One hose port of a forklift valve isn't used, as its ram is raised by oil and lowered by weight. This part closes it for good.

- Port: SAE J1926-1 size −10, with a 7/8-14 thread and a seal cone 23.9 mm wide at its mouth, facing up.
- Seal: the standard O-ring for that port, 19.18 × 2.46 mm.
- Pressure: leakage past the spool can build up; allow for 207 bar.
- It may stand at most 12 mm above the port's face.
- A normal spanner must fit from above.
- Outdoors, painted with the valve.
- 2,000 a year.

The oil pushes on the 23.9 mm mouth with 449 mm² × 20.7 MPa = 9.3 kN. The weakest section, 19.4 mm in diameter under the collar, has 296 mm² and sees 31 MPa, so free-cutting steel is strong enough.

Below the face the plug follows the standard stud end, 12.5 mm long. An undercut of 19.4 mm diameter, 3.15 wide, holds the O-ring, which seals in the port's cone. A 25.3 mm collar stops on the port's face, 0.7 mm beyond the mouth all round, so the ring is squeezed by the geometry and not by the fitter's arm.

Above the collar is a 25.4 mm hexagon, left from the bar. The plug stands 7 mm proud, with 5.5 mm for the spanner. It is turned, undercut and threaded in one set-up.

CAD program (CadQuery, mm):

```python
"""Port plug."""

from math import cos, radians, tan
import cadquery as cq

UNF_7_8 = (22.225, 1.814, 20.5)
STUD_END, UNDERCUT_D, UNDERCUT_W = -12.5, 19.4, 3.15  # SAE J1926-3 stud end
PLUG_AF = 25.4
PLUG_H = 7
PLUG_COLLAR_D = 25.3
PLUG_COLLAR = 1.5


def turned(points):
    """A round body from its half section, given as (radius, place along the axis)."""
    return cq.Workplane("XZ").polyline(points).close().revolve(360, (0, 0, 0), (0, 1, 0))


def hexagon(af, start, stop):
    """A length of hexagon bar with both ends chamfered at 30 degrees."""
    inner, outer = af / 2 - 0.3, 0.6 * af
    drop = (outer - inner) * tan(radians(30))
    bar = cq.Workplane("XY", origin=(0, 0, start)).polygon(6, af / cos(radians(30))).extrude(stop - start)
    return bar.intersect(
        turned([(0, start), (inner, start), (outer, start + drop), (outer, stop - drop), (inner, stop), (0, stop)])
    )


def stud_end(collar_d, collar_l):
    """An SAE -10 stud end below z = 0, with the collar that seats on the port."""
    r, neck = UNF_7_8[0] / 2, UNDERCUT_D / 2
    return turned([(0, STUD_END), (neck, STUD_END), (r, STUD_END + r - neck), (r, -UNDERCUT_W), (neck, -UNDERCUT_W), (neck, 0),
                   (collar_d / 2, 0), (collar_d / 2, collar_l), (0, collar_l)])


result = stud_end(PLUG_COLLAR_D, PLUG_COLLAR).union(hexagon(PLUG_AF, PLUG_COLLAR, PLUG_H))
```
